A round hatch on a model sailboat's deck needs a fixed ring for its lid to lock into. Take the hatch's centre and the deck's upper face as datum. The deck is 1.2 mm thick with an opening 118 mm across, and radio gear needs 109 mm of clear way through the ring. The lid is 124 mm across with its underside 3.9 above the deck. Its skirt is 109.4 mm across and carries six lugs, each 12 degrees wide and reaching to 114.6 mm across, with upper faces that slope down at 45 degrees from 1.45 mm above the deck at the skirt. It should lock in a 25 degree turn. A soft foam ring, 118 mm inside, 122 outside and 4 high when free, must be squeezed by about a third, which pushes the lid up with some 21 N. Waves wash over it. Yearly need: 60.

The foam ring sets the height. A groove with its floor 1.2 mm above the deck leaves 2.7 mm under the lid, so the 4 mm foam is squeezed by a third. The ring is 3.6 mm thick there, which stops 0.3 mm short of the lid.

The bore is 110 mm. Six tracks are cut into its lower edge, each with an upright way in, and the lid's lugs turn 25 degrees beneath their roofs. The roofs slope at 45 degrees to match the lugs, so the foam's 21 N presses slope on slope.

A flange 140 mm across gives an 11 mm wide glue face on the deck, and a shallow step below centres the ring in the opening. I print it in PLA, face down: the tracks then open upward and need no support, and the groove is only a 2.6 mm bridge. An indent in the rim marks the centreline.

The part in build123d (millimetres):

```python
"""Hatch plate."""

from build123d import *

GLUE, PLAY = 0.15, 0.3  # gap a side in glued seats and in sliding fits
OPENING_R = 59
PLATE_R, PLATE_T, PLATE_BORE_R = 70, 3.6, 55
LUGS, LUG_ANGLE, LUG_REACH, TWIST = range(0, 360, 60), 12, 2.6, 25  # twist lock
SEAL_R, SEAL_W, SEAL_T, SEAL_Z = 60, 2, 4, 1.2  # soft foam, which about 21 N squeeze by a third

bore, track = PLATE_BORE_R, PLATE_BORE_R + LUG_REACH
with BuildPart() as plate:
    with BuildSketch(Plane.XZ):
        Polygon((bore, -1.6), (OPENING_R - 0.6, -1.6), (OPENING_R - GLUE, -1), (OPENING_R - GLUE, 0), (PLATE_R, 0), (PLATE_R, PLATE_T - 0.6), (PLATE_R - 0.6, PLATE_T), (bore, PLATE_T), align=None)
        with Locations((SEAL_R, SEAL_Z)):
            Rectangle(SEAL_W + 2 * PLAY, SEAL_T, align=(Align.CENTER, Align.MIN), mode=Mode.SUBTRACT)
    revolve()
    # tracks for the lid's lugs, each with its way in
    for angle in LUGS:
        with BuildSketch(Plane.XZ.rotated((0, 0, angle - LUG_ANGLE / 2 - 0.2))):
            Polygon((bore - 0.5, 1.7), (bore - 0.5, -2), (track, -2), (track, -1.4), align=None)
        revolve(revolution_arc=LUG_ANGLE + TWIST + 0.4, mode=Mode.SUBTRACT)
        with BuildSketch(Plane.XZ.rotated((0, 0, angle + TWIST - LUG_ANGLE / 2 - 0.6))):
            Polygon((bore - 1, 4), (bore - 1, -2), (track, -2), (track, 4), align=None)
        revolve(revolution_arc=LUG_ANGLE + 0.8, mode=Mode.SUBTRACT)
    # indent on the centreline
    with Locations((PLATE_R + 0.5, 0, 0)):
        Cylinder(2, 8, mode=Mode.SUBTRACT)

result = plate.part
```
